Two uprights carry the cross-beam of a benchtop soldering robot. One part must serve left and right, turned half round. Datum: centre of the foot; +x outward, y along the base's depth, z up.

- Base plate at z = 0: M6 screws from below at y = -39.5, 0 and 39.5. Two 4 mm dowels stand 5 mm proud at y = ±47.5; their distance may be 0.3 mm out.
- Beam at z = 421.3: M6 screws at y = 0 and at 39.5 or -39.5, by side; a 4 mm dowel at x = -8.
- Six leads of up to 5 mm enter from the inner side below z = 90 and leave at the top at y = -19.5, where the left end of the beam is notched. Others leave outward at y = -19.5, z = 324 and at y = 19.5, z = 407.
- Boxes hang outside on M5 screws at y = 39.5 or -39.5, at various heights.
- Sideways at the top: 300 N when the head hits its end stop; under 0.1 mm of movement at 30 N.
- 600 a year.

Hollows for leads, slots for boxes and a constant section point to an extrusion: 600 pieces use about 250 m a year. It is 6063-T6, 25 x 105 mm, sawn, milled and anodised.

Two 19 x 21 mm hollows take the leads. T-slots in both broad faces let boxes hang on either side. Solid metal between them takes M6 threads at all three places at both ends, so one part fits left and right.

With fixed ends, 12EI/L³ with I = 94,000 mm⁴ gives about 1,040 N/mm, so 30 N moves it 0.03 mm. The 300 N jolt gives about 10 MPa at the cable windows, which open only the inner wall.

At the foot, one dowel has a round hole. The other has a slot, open to the edge, that guides it sideways and takes up 0.5 mm of error in their distance. Two 15 mm holes lead cables out.

The part in CadQuery (millimetres):

```python
"""Column."""

import cadquery as cq

SIDES = (-1, 1)
PITCH = {3: 0.5, 4: 0.7, 5: 0.8, 6: 1, 8: 1.25}
LEAD_IN = 0.5
POINT = 0.3  # a 118 degree drill's point, in diameters
DOWEL_TIGHT = 3.98
DOWEL_SLIP = 4.02
DOWEL_IN = 7
CHASSIS_T = 12.7
FOOT_H = 25
FLOOR_Z = FOOT_H + CHASSIS_T
AXIS_W = 106
COLUMN_W = 25
COLUMN_D = 105
SLOT_Y = 39.5
VOID_Y, VOID_W, VOID_D, COLUMN_HOLE, MAINS_Z = 19.5, 19, 21, 15, 445
WINDOW_Z = (23, 57)
WINDOW_W = 17
COLUMN_DOWELS, BEAM_DOWEL_X = [(0, s * 47.5) for s in SIDES], -8
DOWEL_SLOT_H, DOWEL_SLOT_DEEP = 8, 7.5
BEAM_Z = 512
BEAM_LOW = BEAM_Z - AXIS_W / 2
SOCKET_AT = (359, 362)


def tap(points, m, depth):
    """Blind thread, with the core hole three pitches deeper."""
    thread = cq.Workplane("XY").pushPoints(points).circle(m / 2).extrude(depth)
    core = cq.Workplane("XY").pushPoints(points).circle(round(m - PITCH[m], 1) / 2).extrude(depth + 3 * PITCH[m])
    return thread.union(core)


def blind_seat(d, depth):
    """A fitting bore with its lead-in."""
    return (
        cq.Workplane("XZ")
        .polyline([(0, 0), (d / 2 + LEAD_IN, 0), (d / 2, LEAD_IN), (d / 2, depth), (0, depth + POINT * d)])
        .close()
        .revolve(360, (0, 0, 0), (0, 1, 0))
    )


def column_section(length):
    body = cq.Workplane("XY").rect(COLUMN_W, COLUMN_D).extrude(length).edges("|Z").fillet(1.5)
    voids = (
        cq.Workplane("XY").rarray(1, 2 * VOID_Y, 1, 2).rect(VOID_W, VOID_D)
        .extrude(length).edges("|Z").fillet(2)
    )
    # slot 6, for M5 T-nuts
    mouths = (
        cq.Workplane("XY").rarray(1.5 * COLUMN_W + COLUMN_W / 2 - 3 - COLUMN_W / 2, 2 * SLOT_Y, 2, 2)
        .rect(COLUMN_W / 2 + 3, 6.2).extrude(length)
    )
    grooves = (
        cq.Workplane("XY").rarray(COLUMN_W - 7.5, 2 * SLOT_Y, 2, 2).rect(3.5, 11)
        .extrude(length).edges("|Z").fillet(0.5)
    )
    return body.cut(voids).cut(mouths).cut(grooves)


COLUMN_L = BEAM_LOW - FLOOR_Z

column = column_section(COLUMN_L)

ports = [(0, k * SLOT_Y) for k in (-1, 0, 1)]
threads = tap(ports, 6, 19)
column = column.cut(threads).cut(threads.mirror("XY").translate((0, 0, COLUMN_L)))

column = column.cut(blind_seat(DOWEL_SLIP, DOWEL_IN).translate((*COLUMN_DOWELS[0], 0)))

# the second dowel only clocks the column, in a slot that takes up their distance
back = cq.Workplane("XZ", origin=(0, COLUMN_D / 2, 0))
column = column.cut(back.slot2D(2 * DOWEL_SLOT_H, DOWEL_SLIP, 90).extrude(DOWEL_SLOT_DEEP))
column = column.cut(back.polygon(4, DOWEL_SLIP + 2 * LEAD_IN).extrude(DOWEL_SLOT_DEEP))

column = column.cut(
    blind_seat(DOWEL_TIGHT, DOWEL_IN + 2).mirror("XY").translate((BEAM_DOWEL_X, 0, COLUMN_L))
)

# cables enter here, through the inner wall
windows = (
    cq.Workplane("YZ")
    .pushPoints([(s * VOID_Y, sum(WINDOW_Z) / 2) for s in SIDES])
    .slot2D(WINDOW_Z[1] - WINDOW_Z[0] + WINDOW_W, WINDOW_W, 90)
    .extrude(-COLUMN_W / 2)
)
holes = (
    cq.Workplane("YZ")
    .pushPoints([(-VOID_Y, SOCKET_AT[1] - FLOOR_Z), (VOID_Y, MAINS_Z - FLOOR_Z)])
    .circle(COLUMN_HOLE / 2)
    .extrude(COLUMN_W / 2)
)
result = column.cut(windows).cut(holes)
```
